This closes the propeller end of an underwater drive motor's tube, 42 mm outside and 37 mm in the bore, against 10 bar of sea water. Taking the motor's front face as datum, the motor has a 13 mm pilot 2 mm long and two M3 threads 13 mm off the axis; the tube ends 8 mm behind that face. A 6 mm shaft comes through, with an 11 mm coupling that ends at 14 mm, a shoulder at 17 mm and a 0.7 mm circlip at 22 mm to hold a 13 x 5 mm ball bearing between them, and needs a 16 x 7 mm lip seal behind the circlip. Propeller thrust and water pressure push the shaft inward with 43 N. Two M3 tie rods, 23.5 mm off the axis, clamp everything, and a duct with a 36.4 mm hole and 8 mm hub sits behind the tube. We build ten a year.

Motor, bearing and seal must share one axis, so a single turned piece locates all three. It is 6061-T6, anodised against the sea.

An 8 mm spigot enters the tube. Its 33.9 mm groove leaves 1.55 mm for a 2 mm O-ring, a 22% squeeze. Behind it an 8 mm flange is milled to two ears with the tie rods' holes. A 36 mm shoulder centres the duct, and the end tapers to 21 mm to ease the flow to the propeller.

Inside, a 13 mm bore takes the motor's pilot and clears the coupling. A 2 mm web stands in front of the bearing. Its 11 mm hole touches only the outer ring, which passes the 43 N into the housing. The seal's seat is cut from the wet end.

The motor's screws sit in 8 mm counterbores with room for sealing washers, because their holes lead into the dry tube. These leave only 1 mm of wall beside the seal's seat and as little under the 36 mm shoulder, the housing's thinnest places.

The part in FreeCAD (millimetres):

```python
"""Seal housing. The motor's face lies on z = 0. The web under the bearing takes the thrust, and the 28 N with which 10 bar push the shaft in."""

import math
import FreeCAD as App
import Part
from FreeCAD import Vector

CAN_D = 42
CAN_L = 88
ROD_R = 23.5
EAR_R = 4.5
CAN_BORE, SPIGOT_L, SPIGOT_GROOVE, SPIGOT_GROOVE_D = 37, 8, 2.65, 33.9
MOTOR_SCREW_R = 13
MOTOR_SEAT = 10
HOUSING_FLANGE_T, HOUSING_L, HOUSING_PILOT_D, HOUSING_END_D = 8, 32, 36, 21
BEARING_D = 13
BEARING_Z = 97
LIP_SEAL_D = 16
LIP_SEAL_Z = 104.5
SCREW_SEAL = (3.6, 7.5, 1)
MOTOR_Z = CAN_L - SPIGOT_L
CLEAR = {2.5: 2.9, 3: 3.4, 4: 4.5, 5: 5.5}


def polar(r, degrees):
    return r * math.cos(math.radians(degrees)), r * math.sin(math.radians(degrees))


def turned(points):
    """A turned piece from its (radius, z) outline."""
    section = Part.makePolygon([Vector(r, 0, z) for r, z in [*points, points[0]]])
    return Part.Face(section).revolve(Vector(0, 0, 0), Vector(0, 0, 1), 360)


def bore(d, deep, x, y, top):
    return Part.makeCylinder(d / 2, deep, Vector(x, y, top - deep))


RODS = [(0, -ROD_R), (0, ROD_R)]
MOTOR_SCREWS = [(-MOTOR_SCREW_R, 0), (MOTOR_SCREW_R, 0)]
SPIGOT_R, GROOVE_Z = CAN_BORE / 2 - 0.04, (SPIGOT_L - SPIGOT_GROOVE) / 2


def eared_outline(z):
    """The tube's circle, drawn out to an ear for each tie rod."""
    turn = 90 - math.degrees(math.acos((CAN_D / 2 - EAR_R) / ROD_R))
    (x, y), (ex, ey) = polar(CAN_D / 2, turn), polar(EAR_R, turn)
    right_low, right_high = Vector(x, -y, z), Vector(x, y, z)
    left_low, left_high = Vector(-x, -y, z), Vector(-x, y, z)
    top_right, top_left = Vector(ex, ROD_R + ey, z), Vector(-ex, ROD_R + ey, z)
    low_right, low_left = Vector(ex, -ROD_R - ey, z), Vector(-ex, -ROD_R - ey, z)
    edges = [
        Part.Arc(right_low, Vector(CAN_D / 2, 0, z), right_high),
        Part.LineSegment(right_high, top_right),
        Part.Arc(top_right, Vector(0, ROD_R + EAR_R, z), top_left),
        Part.LineSegment(top_left, left_high),
        Part.Arc(left_high, Vector(-CAN_D / 2, 0, z), left_low),
        Part.LineSegment(left_low, low_left),
        Part.Arc(low_left, Vector(0, -ROD_R - EAR_R, z), low_right),
        Part.LineSegment(low_right, right_low),
    ]
    return Part.Face(Part.Wire([e.toShape() for e in edges]))


def spigot_groove(z):
    return turned([(SPIGOT_GROOVE_D / 2, z), (CAN_D / 2, z), (CAN_D / 2, z + SPIGOT_GROOVE), (SPIGOT_GROOVE_D / 2, z + SPIGOT_GROOVE)])


HOUSING_BACK = SPIGOT_L + HOUSING_FLANGE_T
HOUSING_SPIGOT = [(SPIGOT_R - 0.5, 0), (SPIGOT_R, 1), (SPIGOT_R, SPIGOT_L)]
HOUSING_CONE = [(HOUSING_END_D / 2, HOUSING_L), (HOUSING_PILOT_D / 2, HOUSING_BACK + 8), (HOUSING_PILOT_D / 2, HOUSING_BACK)]
WEB_D, WEB_Z, SEAL_FLOOR = 11, (BEARING_Z - 2 - MOTOR_Z, BEARING_Z - MOTOR_Z), LIP_SEAL_Z - MOTOR_Z
MOTOR_PILOT = [(BEARING_D / 2 + 0.3, 0), (BEARING_D / 2, 0.3), (BEARING_D / 2, WEB_Z[0]), (WEB_D / 2, WEB_Z[0])]
SEAL_SEAT = [(LIP_SEAL_D / 2 + 0.3, HOUSING_L), (LIP_SEAL_D / 2, HOUSING_L - 0.5), (LIP_SEAL_D / 2, SEAL_FLOOR)]
BEARING_SEAT = [(BEARING_D / 2 + 0.3, SEAL_FLOOR), (BEARING_D / 2 - 0.005, SEAL_FLOOR - 0.3), (BEARING_D / 2 - 0.005, WEB_Z[1]), (WEB_D / 2, WEB_Z[1])]
MOTOR_CBORE_D, MOTOR_CBORE_Z = 8, MOTOR_SEAT - SCREW_SEAL[2]

housing = eared_outline(SPIGOT_L).extrude(Vector(0, 0, HOUSING_FLANGE_T))
for x, y in RODS:
    housing = housing.cut(bore(CLEAR[3], HOUSING_FLANGE_T, x, y, HOUSING_BACK))
housing = housing.fuse(turned([(0, 0), *HOUSING_SPIGOT, *HOUSING_CONE[::-1], (0, HOUSING_L)])).removeSplitter()
housing = housing.cut(spigot_groove(GROOVE_Z))
housing = housing.cut(turned([(0, 0), *MOTOR_PILOT, *BEARING_SEAT[::-1], *SEAL_SEAT[::-1], (0, HOUSING_L)]))
for x, y in MOTOR_SCREWS:
    housing = housing.cut(bore(CLEAR[3], HOUSING_L, x, y, HOUSING_L))
    housing = housing.cut(bore(MOTOR_CBORE_D, HOUSING_L - MOTOR_CBORE_Z, x, y, HOUSING_L))

result = housing.removeSplitter()
Part.show(result)
```
